A small circuit board with a lithium cell keeps a robot's position counts while the power is off. It lives in a well in the top of a cast housing. Design the lid, which also carries the board, so that a technician can lift out both and change the cell without opening anything else.

Datum is the middle of the well, on its machined seat. The seat is a pocket of 104 x 72 mm with 9 mm corners, 2 mm deep. It has four M4 threads on 88 x 56. The well is 32 deep, 82 x 50 at its floor and, with its draft, 83.7 x 51.7 at the seat. The board is 74 x 42, with two M3 fixings 66 apart on its long centreline, and its cell faces down. Solder tails stand up to 3 mm above the board. The load is only the board's weight and a hand on top. Chips and mist land on the lid. 100 a year.

A flat lid is enough, so I cut it by laser from 3 mm S235 and powder-coat it. At 100 x 68 mm with 7 mm corners it drops into the pocket with 2 mm of play all round, and overlaps the well by 8.2 mm on each side. Four 4.5 mm holes take M4 screws.

The board hangs from two threaded standoffs, pressed into 4.2 mm holes 66 mm apart. These are reamed in a jig, because a laser-cut hole isn't round enough to grip a press fit. The 3 mm plate gives the standoffs a seat as long as most of their diameter. They are 8 mm long and leave 5 mm between lid and board, clear of the 3 mm solder tails. With the cell facing down, the technician turns the lid over and has it in front of him.

Coolant gathers in the 2 mm gap round the lid, and would creep in to the board if the lid lay dry on its seat. So it lies on a 1 mm NBR gasket of its own outline, glued to its underside so that both come out together. The gasket has 4.5 mm holes for the four M4 screws and an opening of 84 x 52 mm over the well, whose 6 mm corners leave 3 mm of rubber between the well and each screw's hole. Through lid and gasket, screws 10 mm long still reach 6 mm into their threads. The standoffs' threads run out through the top of the lid, so the board's M3 screws go in with threadlocker to seal them.

CAD program (CadQuery, mm):

```python
"""Battery cover. The battery board hangs under it, so the cell is changed without opening anything else."""

import cadquery as cq

CLEARANCE = {3: 3.4, 4: 4.5, 5: 5.5, 6: 6.6, 8: 9, 10: 11, 12: 13.5, 16: 17.5, 20: 22}  # ISO 273 medium
LID_T = 3

HATCH = (100, 68)
BOARD_SCREWS = 66
HATCH_STANDOFFS = [(-BOARD_SCREWS / 2, 0), (BOARD_SCREWS / 2, 0)]

cover = (
    cq.Workplane("XY")
    .rect(*HATCH)
    .extrude(LID_T)  # z = 0 is its underside, which a 1 mm NBR gasket keeps off the seat
    .edges("|Z")
    .fillet(7)
    .faces(">Z")
    .workplane(origin=(0, 0, LID_T))
    .rarray(HATCH[0] - 12, HATCH[1] - 12, 2, 2)
    .hole(CLEARANCE[4])
    .faces(">Z")
    .workplane(origin=(0, 0, LID_T))
    .pushPoints(HATCH_STANDOFFS)
    .hole(4.2)
)

result = cover
```
